A toy dinosaur's fixed right arm is hollow and made in two halves. Yours is the half against the body: it seats the arm and keeps it from turning.

Depths are from the arm's parting plane toward the body; other positions are y forward, z up.
- The body's seat lies at 6 mm. It has a 3.2 mm hole at (42, 104), and clearance holes for 2.6 mm screws at (42, 110) and (42, 98).
- The outer half has two 5.4 mm bosses on the screw axes, ending at 4.3 mm. The screws pass through your part into them. The two halves are glued together at the parting plane.
- The hand reaches forward to about y = 78.

Worst load: a child hangs 50 N on the hand at y = 67. Make 100,000 a year.

The 50 N load acts 25 mm ahead of the seat, so it both pushes the arm down and twists it. The screws have clearance, so something closer must locate the arm.

That is a 3 mm peg, 3 mm long, which enters the body's 3.2 mm hole. The downward force alone shears it with 50 / 7.1 = 7 MPa. The twist of 1,250 N mm goes to the two screws, 12 mm apart, at about 104 N each. The round peg doesn't stop this twist: the arm can turn about it until the screws have taken up their 0.15 mm of clearance, 6 mm from the peg. That is 1.4 degrees, or 0.6 mm at the hand, so the part as drawn doesn't keep the arm from turning. It must also be glued to the body, which meets it on a 7.5 mm pad round each screw. With its half of the downward force, each pad then takes about 107 N on 38 mm², or 3 MPa, which solvent-cemented ABS holds.

The part is moulded in ABS with a 1.7 mm wall. Its face at 6 mm is flat, to sit square on the body, and the rest follows the arm's skin to the parting plane. Inside, two rings 1.5 mm high with 5.65 mm bores take the ends of the outer half's bosses and line up the seam. The 2.9 mm screw holes run through their centres. Peg, holes and rings all lie along the draw, so a two-part tool makes them.

The model, in CadQuery:

```python
"""Right inner arm. The parting plane is x = 0, and the body lies toward -x: a depth of 6 mm is x = -6."""

import math
import cadquery as cq

WALL = 1.7  # of the arm
LEAN = 0.035  # draft of a skin at its parting line
LIMB_FOLDS = ((0, 14, 76, 11, 0.2), (0, 6, 43, 6, 0.12), (10, 15, 36, 7, 0.15), (0, 36, 112, 6, 0.1))  # the last is on the arm's shoulder; the others are on the toy's leg, too far off to shape the arm
ARM_X, ARM_SEAT = 37, 31
ARM = (
    (0, 43, 104, (14, 8), 10, 14, 0, 2.2, 1),  # upper arm
    (0, 55, 94, (9, 12), 12, 10.5, 10, 2.2, 8),  # forearm
    (0, 67, 97, (4.5, 6.5), 7, 6, 10, 2.2, 6),  # hand
    (0, 73, 95.5, 3.5, 5, 3.5, -25, 2, 4),  # claw
)
ARM_SPINE = ((43, 109, -88, -85, 8), (43, 108, -86, 0, 5), (45, 100, -60, 0, 5), (51, 95, -20, 0, 5), (60, 95, 5, 0, 6), (69, 96.5, 0, 0, 3), (73.5, 95.3, -20, 0, 6), (74, 95, -22, 85, 0))
DRAFT = 0.7
CLEAR = 2.9
BOSS = 5.4
SCREWS, PEG = ((42, 110), (42, 98)), (42, 104)
PAD_T = 3
PEG_D = 3
FAR = 60  # beyond the skin


def depth(masses, point):
    """How far a point lies outside the blend of the masses."""
    d = None
    for x, y, z, a, b, c, tilt, n, blend in masses:
        sin, cos = math.sin(math.radians(tilt)), math.cos(math.radians(tilt))
        dx, dy, dz = point[0] - x, point[1] - y, point[2] - z
        a = a[dx > 0] if isinstance(a, tuple) else a
        u, v, w = abs(dx) / a + 1e-9, abs(dy * cos + dz * sin) / b, abs(dz * cos - dy * sin) / c
        r = (u**n + v**n + w**n) ** (1 / n)
        e = (r - 1) / math.hypot((u / r) ** (n - 1) / a, (v / r) ** (n - 1) / b, (w / r) ** (n - 1) / c)
        d = e if d is None else min(d, e) - max(1 - abs(d - e) / blend, 0) ** 3 * blend / 6
    return d + LEAN * abs(point[0])


def reach(masses, start, way, inset, r=2.0):
    """How far it is from a point inside, along a unit vector, to the face that lies inset under the skin."""
    low, high, step = 0.0, 120.0, -0.01
    for _ in range(40):
        p = [s + w * r for s, w in zip(start, way)]
        d = depth(masses, p)
        slope = [(depth(masses, [v + step * (i == k) for k, v in enumerate(p)]) - d) / step for i in range(3)]
        miss = d + inset * min(max(math.hypot(*slope), 0.6), 1.1)
        if abs(miss) < 0.002:
            break
        low, high = (low, r) if miss > 0 else (r, high)
        r -= miss / max(sum(s * w for s, w in zip(slope, way)), 0.3)
        r = r if low < r < high else (low + high) / 2
    return r


def relief(spot, section):
    """How far the folds stand over the plain skin at a spot of that section."""
    return sum((-1) ** section * h * math.exp(-(((spot - cq.Vector(*at)).Length / size) ** 2)) for *at, size, h in LIMB_FOLDS)


def skin(masses, spine, inset=0.0, columns=24):
    """The solid half of a skin, on the -x side of x = 0, lofted through its sections."""
    stations = [[u + (v - u) * i / a[4] for u, v in zip(a[:4], b)] for a, b in zip(spine, spine[1:]) for i in range(a[4])] + [spine[-1][:4]]
    for _ in range(2):
        stations[1:-1] = [[(a + 2 * b + c) / 4 for a, b, c in zip(*three)] for three in zip(stations, stations[1:], stations[2:])]
    sections = []
    for k, (y, z, heading, cone) in enumerate(stations):
        start = cq.Vector(0, y, z)
        ahead = cq.Vector(0, math.cos(math.radians(heading)), math.sin(math.radians(heading)))
        section, r = [], 2.0
        for j in range(columns + 1):
            turn = math.pi * j / columns
            across = cq.Vector(1, 0, 0).cross(ahead) * math.cos(turn) + cq.Vector(-math.sin(turn) * (j < columns), 0, 0)
            way = across * math.cos(math.radians(cone)) + ahead * math.sin(math.radians(cone))
            r = reach(masses, start.toTuple(), way.toTuple(), inset, r)
            section.append(start + way * (r + (0 if inset else relief(start + way * r, k))))
        sections.append(section)
    for section in (sections[0], sections[-1]):  # each end closes in a small flat
        first, chord = section[0], (section[-1] - section[0]).normalized()
        section[:] = [first + chord * (p - first).dot(chord) + cq.Vector(p.x, 0, 0) for p in section]
    face = cq.Face.makeSplineApprox(sections, tol=0, minDeg=3, maxDeg=3)
    *ends, back, front = sorted(face.Edges(), key=lambda e: e.Length())
    chords = [cq.Edge.makeLine(e.startPoint(), e.endPoint()) for e in ends]
    loops = [*zip(ends, chords), (back, chords[0], front, chords[1])]
    flats = [cq.Face.makeFromWires(cq.Wire.assembleEdges(list(loop))) for loop in loops]
    return cq.Solid.makeSolid(cq.Shell.makeShell([face, *flats]))


def limb_skin(inset):
    """The arm's skin, flat against the body."""
    room = cq.Workplane(origin=(seat + inset, -FAR, -FAR)).box(FAR, 4 * FAR, 4 * FAR, centered=False)
    return cq.Workplane(obj=skin(ARM, ARM_SPINE, inset)).intersect(room)


seat = ARM_SEAT - ARM_X
floor = seat + WALL
slope = math.tan(math.radians(DRAFT))

# Rings that locate the bosses of the outer half
sockets = (
    cq.Workplane("YZ", origin=(floor - 0.5, 0, 0))
    .pushPoints(SCREWS)
    .circle((BOSS + 2.4) / 2 + 2 * slope)
    .extrude(2, taper=DRAFT)
    .cut(
        cq.Workplane("YZ", origin=(floor - 1, 0, 0))
        .pushPoints(SCREWS)
        .circle((BOSS + 0.25) / 2)
        .extrude(2.5)
    )
)
holes = cq.Workplane("YZ", origin=(seat, 0, 0)).pushPoints(SCREWS).circle(CLEAR / 2).extrude(WALL)
peg = cq.Solid.makeCone(PEG_D / 2, PEG_D / 2 - PAD_T * slope, PAD_T, cq.Vector(seat, *PEG), cq.Vector(-1, 0, 0))

result = (
    limb_skin(0.0)
    .cut(limb_skin(WALL).cut(sockets))
    .cut(holes)
    .union(cq.Workplane(obj=peg))
)
```
